Two battery packs ride on top of our quadcopter, and this part carries them. Each is 1.9 kg, 70 mm wide and 190 mm long. They lie side by side, lengthwise, under 25 mm straps, and press down with 171 N in all at full thrust without payload.

From the craft's centre, x right and y forward, M3 posts stand at (±119, ±127), (±50, ±88) and (±22, ±173). The middle four are under the packs. Propeller tips stand 14 mm above the outermost posts' tops at rest, and about 5 mm at full thrust, when the arms bend.

Two XT90 panel sockets sit at (±23.5, -155), with bodies of 22.5 by 11 mm and M2.5 screws 32 mm apart in x. A camera pivots at y = 164, 15 mm below the post tops. Its 14 mm lens reaches 20 mm forward and tilts 40° up.

Keep it light and cheap; 300 a year.

A star reaches all twelve posts with little sheet. I rout it from 3 mm phenolic laminate: it is cheap, and it leaves 11 mm under the propeller tips at rest. On arms of phenolic laminate only about 2 mm would be left at full thrust, and 0.35 mm over the outer screws' 1.65 mm heads, which is no safe gap for a propeller. So I ask the arms' designer to cut the 10 mm arms from carbon and epoxy instead, with 0/90 plies that run along and across the arm; their shape stays. At least five times as stiff, they let the tips down by under 2 mm instead of 9, which leaves 14 - 2 - 3 - 1.65, or about 7 mm, over the heads; that gap must be tested. The plate fits these arms as it is, and no propeller may run above it on phenolic ones. The waist is 168 mm wide, and windows and slots lighten the points and the middle.

Strap slots of 30 by 4 mm stand in rows at x = 0 and ±76, which leaves 72 mm for each 70 mm pack. The four screws under the packs are countersunk, so no head presses on a cell.

The nose is notched to y = 168. At 40° up the lens crosses the plate's underside at y = 171, where a straight edge at 178 would stop it.

The socket openings have 0.2 mm of play all round. Two shallow recesses, 1 mm deep, are cut in the top near the tail.

The model, in CadQuery:

```python
"""Battery plate."""

import math
import cadquery as cq

ARM_ANGLE = 47
PLATE_T = 3
CLEAR = {2: 2.2, 2.5: 2.7, 3: 3.4, 4: 4.5}
QUARTERS = [(1, 1), (-1, 1), (-1, -1), (1, -1)]
STAR_R = 174
INNER_POST, END_POST = (50, 88), (22, 173)
STRAP_W, STRAP_L = 4, 30
STAR_POINT = [(67, 107), (106, 126), (118, 134), (125, 128), (122, 112), (84, 40)]
NOSE_EDGE, NOSE_NOTCH, NOTCH_R = [(19, 178), (27, 178), (26, 143)], (0, 161), 20
TAIL_EDGE = [(49, -143), (51, -161), (28, -171), (26, -178), (18, -178), (11, -166)]
POINT_WINDOWS = [[(84, 57), (105, 97), (100, 101), (77, 76)], [(64, 82), (92, 106), (87, 112), (57, 93)]]
NOSE_WINDOW = [(38, 99), (47, 96), (62, 104), (38, 126)]
TAIL_WINDOW = [(38, -99), (50, -96), (63, -106), (44, -139), (38, -139)]
LEAD_WINDOW = [(26, -24), (37, -18), (37, 18), (26, 24)]
SLANT_SLOTS = [((13, 60), (44, 36)), ((40, 78), (67, 53)), ((53, 23), (53, 42)), ((31, 75), (31, 128))]
SLOT_W = 5
STRAP_ROWS, STRAP_PITCH, STRAP_SINGLE = (-76, 0, 76), 42, 55
VENTS = [((10, 71), 7), ((41, 56), 4)]
RECESS = [(16, -70), (26, -70), (26, -126), (16, -126), (16, -114), (19, -109), (19, -87), (16, -82)]
RECESS_DEPTH = 1
CUTTER_R = 1.6  # the least inside radius in a plate
XT_X = 23.5
XT_Y = -155
XT_W = 22.5
XT_D = 11
XT_SCREWS = 32


def on_arm(along, across=0):
    """A place on the front right arm, in the frame's x and y."""
    c, s = math.cos(math.radians(ARM_ANGLE)), math.sin(math.radians(ARM_ANGLE))
    return along * c - across * s, along * s + across * c


def fourfold(*points):
    return [(sx * x, sy * y) for sx, sy in QUARTERS for x, y in points]


def flipped(points, sx=1, sy=1):
    return [(sx * x, sy * y) for x, y in points]


def both_sides(half):
    """A closed outline from its right half, given from nose to tail."""
    return half + flipped(half[::-1], sx=-1)


def rounded(points, radius, bottom=0):
    """A block through the points, up to the plate's top, with every corner rounded."""
    return (
        cq.Workplane("XY", origin=(0, 0, bottom))
        .polyline(points)
        .close()
        .extrude(PLATE_T - bottom)
        .edges("|Z")
        .fillet(radius)
    )


STAR_POSTS, INNER_POSTS, END_POSTS = fourfold(on_arm(STAR_R)), fourfold(INNER_POST), fourfold(END_POST)
XT_PLACES = [(XT_X, XT_Y), (-XT_X, XT_Y)]
XT_HOLES = [(x + s * XT_SCREWS / 2, y) for x, y in XT_PLACES for s in (1, -1)]
COUNTERSINK_D = 6.9

plate = (
    cq.Workplane("XY")
    .polyline([NOSE_NOTCH, *both_sides(NOSE_EDGE + STAR_POINT + flipped(STAR_POINT[::-1], sy=-1) + TAIL_EDGE)])
    .close()
    .extrude(PLATE_T)
    .edges("|Z")
    .filter(lambda e: abs(e.Center().x) > 1)
    .fillet(3)
    .edges("|Z")
    .filter(lambda e: abs(e.Center().x) < 1)
    .fillet(NOTCH_R)
)

for sx, sy in QUARTERS:
    for window in POINT_WINDOWS:
        plate = plate.cut(rounded(flipped(window, sx, sy), CUTTER_R))
    for ends in SLANT_SLOTS:
        a, b = flipped(ends, sx, sy)
        angle = math.degrees(math.atan2(b[1] - a[1], b[0] - a[0]))
        plate = (
            plate.pushPoints([((a[0] + b[0]) / 2, (a[1] + b[1]) / 2)])
            .slot2D(math.dist(a, b) + SLOT_W, SLOT_W, angle)
            .cutBlind(PLATE_T)
        )
for sx in (1, -1):
    for window in (NOSE_WINDOW, TAIL_WINDOW, LEAD_WINDOW):
        plate = plate.cut(rounded(flipped(window, sx), 2.5))

strap_places = [(x, k * STRAP_PITCH) for x in STRAP_ROWS for k in (-1, 0, 1)]
strap_places += [(STRAP_SINGLE, 0), (-STRAP_SINGLE, 0)]
plate = plate.pushPoints(strap_places).slot2D(STRAP_L, STRAP_W, 90).cutBlind(PLATE_T)

for place, d in VENTS:
    plate = plate.pushPoints(fourfold(place)).circle(d / 2).cutBlind(PLATE_T)

for x, y in XT_PLACES:
    plate = plate.cut(
        cq.Workplane("XY")
        .center(x, y)
        .rect(XT_W + 0.4, XT_D + 0.4)
        .extrude(PLATE_T)
        .edges("|Z")
        .fillet(4.2)
    )
plate = plate.pushPoints(XT_HOLES).circle(CLEAR[2.5] / 2).cutBlind(PLATE_T)
plate = plate.pushPoints(STAR_POSTS + END_POSTS).circle(CLEAR[3] / 2).cutBlind(PLATE_T)

for sx in (1, -1):
    plate = plate.cut(rounded(flipped(RECESS, sx), CUTTER_R, PLATE_T - RECESS_DEPTH))

result = (
    plate.faces(">Z")
    .workplane(origin=(0, 0, PLATE_T))
    .pushPoints(INNER_POSTS)  # flush screws under the battery
    .cskHole(CLEAR[3], COUNTERSINK_D, 90)
)
```
